A plastic cover closes a greased wiper gearbox from below. This part seals the joint. Plan positions count from the gear wheel's axis.
- The housing's opening is a circle of 34.5 mm radius joined to a rectangle from x = -45.3 to -10 and y = -13 to 31.5, with 3 mm corners. The rim round it is about 3.5 mm wide.
- Stops hold cover and rim 1.3 mm apart. They begin 3.9 mm outside the opening.
- A lip on the cover stands 0.3 mm inside the opening.
- The cover is 2.5 mm thick. Five screws, outside the rim and up to 60 mm apart, hold it. It must not bow open between them.
- Lithium grease inside, splash water outside, up to +80 °C.
- 300,000 a year.

The long spans between screws decide the material. Solid rubber, squeezed enough to seal, would push the thin cover away from the rim between them. Closed-cell NBR sponge needs far less force, bears the grease and lets no water through.

It is 2 mm thick. The stops close the gap to 1.3 mm, which squeezes it by 35 %. I expect about 28 % to remain midway between screws and 25 % when hot, to be tested.

The outline follows the opening as a band 3.5 mm wide. That is wide enough to die cut from sheet without tearing, and it stays 0.4 mm clear of the stops. The cover's lip locates it from inside. The screws pass outside the band, so it has no holes.

CAD program (CadQuery, mm):

```python
"""Gasket."""

import cadquery as cq

CENTRES = 37
CHAMBER_R = 34.5
RIM_W = 3.5
POCKET = (-13, 31.5)
GASKET_T = 2


def oblong(x0, x1, y0, y1, r):
    return (
        cq.Workplane("XY")
        .center((x0 + x1) / 2, (y0 + y1) / 2)
        .rect(x1 - x0, y1 - y0)
        .extrude(GASKET_T)
        .edges("|Z")
        .fillet(r)
    )


def chamber(grow):
    """Room for wheel and worm, or the rim round it."""
    return (
        cq.Workplane("XY")
        .circle(CHAMBER_R + grow)
        .extrude(GASKET_T)
        .union(oblong(-CENTRES - 8.3 - grow, -10, POCKET[0] - grow, POCKET[1] + grow, 3 + grow))
    )


gasket = chamber(RIM_W).cut(chamber(0))

result = gasket
```
